Leads reach the shoulder housing of a robot arm through a rubber conduit, 10 mm outside diameter. We need the fitting that receives the conduit at the housing's flat side wall and guides it in.

Datum: the point where the conduit's axis meets the wall; x forward, y up. Seen from the wall, the conduit leaves backward, splayed 32° away from the wall in plan and dipping 13°. It needs at least 14 mm of straight support. Behind the fitting the wall has a lead slot 9 mm wide, from (−3, −0.7) to (13, 3), and two 3.4 mm holes at (−7, 8.5) and (−4, −10.5), reached from inside through 5 mm of wall.

The conduit's other end is clamped in a cable gland on the turret. Turret and housing turn together, so the conduit doesn't move; expect only a tug by hand. Indoors, in plain view, 40 a year.

The conduit meets the wall at about 31°, so the fitting is a round body cut off obliquely. That is awkward to clamp for milling and easy to print, and at 40 a year a mould makes no sense. ASA is tough enough for a tug.

The body is 34 mm across and 41 mm long on its axis. Its oblique foot is then some 66 mm long, which covers the lead slot and both screw holes. A straight 10.3 mm bore runs right through: it lets the conduit slide in, and supports it well beyond the 14 mm needed. But the bore is 0.3 mm wider than the conduit and doesn't grip it, so by itself it would let a tug draw the conduit out and leave the leads to take the pull. The conduit is therefore bonded in over at least 14 mm, with a gel cyanoacrylate for rubber and plastics, which fills the 0.15 mm all round. That makes 440 mm² of bond, so a hard tug of 100 N loads it with 0.23 N/mm², and such a bond bears well over 1 N/mm². The gel is spread on the conduit, not in the bore, where the conduit would push it onto the leads. From then on, conduit and fitting are replaced together.

Two 2.3 mm pilot holes, 10 mm deep and square to the wall, take 2.9 mm tapping screws from inside, so no fastener shows. It prints standing on its outer end, where the nose widens at 45° and needs no support. A 1.5 mm chamfer softens the rim at the wall, and a fine groove runs round the nose.

The model, in CadQuery:

```python
"""Near pod: the fitting on the housing's near side.

The origin is the centre of its outer end, with z along its axis toward the wall; the brief's datum is at z = 41.
POD_ROOT and POD_SCREWS are measured in the housing's side view, x forward and y up. There the datum is at (-37, 276),
on a wall that stands 28 from the housing's middle plane.
The bore is loose on the conduit, which is bonded in over at least 14 with a gel cyanoacrylate.
"""

import math
import cadquery as cq

HOUSING_HALF = 28
POD_D, POD_ROOT, POD_LENGTH, POD_SPLAY, POD_DIP, POD_EDGE, CONDUIT_D = 34, (-37, 276), 41, 32, 13, 1.5, 10
POD_SCREWS = [(-44, 284.5), (-41, 265.5)]


def pod_plane(side):
    """In the housing's side view: the pod's outer end, z along its axis toward the wall; side 1 is the near one."""
    splay, dip = math.radians(POD_SPLAY), math.radians(POD_DIP)
    way = cq.Vector(math.cos(splay) * math.cos(dip), math.sin(dip), -side * math.sin(splay) * math.cos(dip))
    origin = cq.Vector(*POD_ROOT, side * HOUSING_HALF) - way * POD_LENGTH
    return cq.Plane(origin=origin, xDir=cq.Vector(0, 1, 0).cross(way), normal=way)


side = 1

r = POD_D / 2
bore_r = CONDUIT_D / 2 + 0.15
run = 4 * math.tan(math.radians(22.5))  # from the corner at (r, 4) to each end of its 4 mm rounding
wall = cq.Plane(cq.Location(pod_plane(side)).inverse * cq.Location((0, 0, side * HOUSING_HALF)))

body = (
    cq.Workplane("XZ")
    .moveTo(bore_r, 0)
    .lineTo(r - 4, 0)
    .lineTo(r - run * math.sqrt(0.5), 4 - run * math.sqrt(0.5))
    .tangentArcPoint((r, 4 + run), relative=False)
    .lineTo(r, 6.5)
    .lineTo(r - 0.6, 7.1)
    .lineTo(r, 7.7)
    .lineTo(r, 90)
    .lineTo(bore_r, 90)
    .close()
    .revolve(360, (0, 0, 0), (0, 1, 0))
)
body = body.cut(cq.Workplane(wall).moveTo(*POD_ROOT).circle(100).extrude(-side * 80))
body = body.edges("%ELLIPSE").chamfer(POD_EDGE)
body = body.cut(cq.Workplane(wall).pushPoints(POD_SCREWS).circle(2.3 / 2).extrude(side * 10))

result = body
```
